An actuator closes the two deflector jaws on the robot's water jet. This lever passes its force to the lower jaw. One per robot, 20 a year.

Datum is the jaw's pivot; x points to the jaw's tip along the barrel with the jaws open, y away from the jet. The jaw's steel arm offers two M12 threads at (18, 24) and (52, 69). The actuator's eye turns on a pressed 12 mm pin at (0, -82). The lever lies flat, 5 mm outside the arm on spacers, and must not be thicker than 13 to leave the eye in line.

The actuator gives 7 kN, and 8 kN at its peak, nearly along x, and swings the jaw by 33 degrees. Spray and heat reach the lever. It must not shift on its screws, since the jaws' end position is set by the actuator's switch.

The pin lies 106 mm from the nearer screw in y, so the peak of 8 kN bends the lever there with 848 N m. I make it a flat plate of 12.7 mm S355. Its outline wraps the three holes with radii of 14, 20 and 15, joined by straight tangents. At the nearer screw it is about 52 wide, and bears about 170 MPa with the hole taken off.

The screws are only 56 mm apart, so they see more than the actuator's force: up to 22 kN on the nearer one. Their holes are therefore close, 12.2, and the screws should be class 12.9. Ordinary 13.5 clearance holes would let the lever turn before the shanks bear, and move the jaws' end position. Even 12.2 leaves at least 0.2 of play, and the friction under each screw, some 10 kN, does not hold 22: the lever could still turn by 0.2 degrees or more. So before the screws are tightened, the lever's pin end is pushed toward -x, as the actuator pulls it, until both screws bear in their holes.

The plate is cut to outline, and its holes are finished in a jig, because the pin's hole needs a press fit. It is then painted against the spray, with the holes and the clamped faces round the screws masked.

The part in FreeCAD (millimetres):

```python
"""Jaw crank."""

from math import acos, atan2, cos, degrees, hypot, radians, sin

import FreeCAD as App
import Part
from FreeCAD import Vector

HEAVY = 12.7
CRANK_R = 82
CRANK_SCREWS = [(18, 24), (52, 69)]
LUG_BORE = 12


def polar(r, angle):
    return Vector(r * cos(radians(angle)), r * sin(radians(angle)), 0)


def round_wheels(wheels):
    """The straights of a band round circles (x, y, r) that are listed anticlockwise: start, end and outward angle of each."""
    runs = []
    for (x0, y0, r0), (x1, y1, r1) in zip(wheels, [*wheels[1:], wheels[0]]):
        out = degrees(atan2(y1 - y0, x1 - x0) - acos((r0 - r1) / hypot(x1 - x0, y1 - y0)))
        runs.append((Vector(x0, y0, 0) + polar(r0, out), Vector(x1, y1, 0) + polar(r1, out), out))
    return runs


def band(wheels):
    """The face inside a band round circles (x, y, r)."""
    runs, edges = round_wheels(wheels), []
    for (start, end, out), (following, _, turned), (x, y, r) in zip(runs, [*runs[1:], runs[0]], [*wheels[1:], wheels[0]]):
        middle = Vector(x, y, 0) + polar(r, out + (turned - out) % 360 / 2)
        edges += [Part.LineSegment(start, end).toShape(), Part.Arc(end, middle, following).toShape()]
    return Part.Face(Part.Wire(edges))


def drill_through(shape, spots, d, reach=30):
    for x, y in spots:
        shape = shape.cut(Part.makeCylinder(d / 2, 2 * reach, Vector(x, y, -reach)))
    return shape


def make_jaw_crank():
    profile = band([(0, -CRANK_R, 14), (*CRANK_SCREWS[1], 15), (*CRANK_SCREWS[0], 20)])
    p = profile.translated(Vector(0, 0, -HEAVY / 2)).extrude(Vector(0, 0, HEAVY))
    p = drill_through(p, CRANK_SCREWS, 12.2)  # close holes: the screws, of class 12.9, carry the torque in shear
    p = drill_through(p, [(0, -CRANK_R)], LUG_BORE)
    return p


result = make_jaw_crank()
Part.show(result)
```
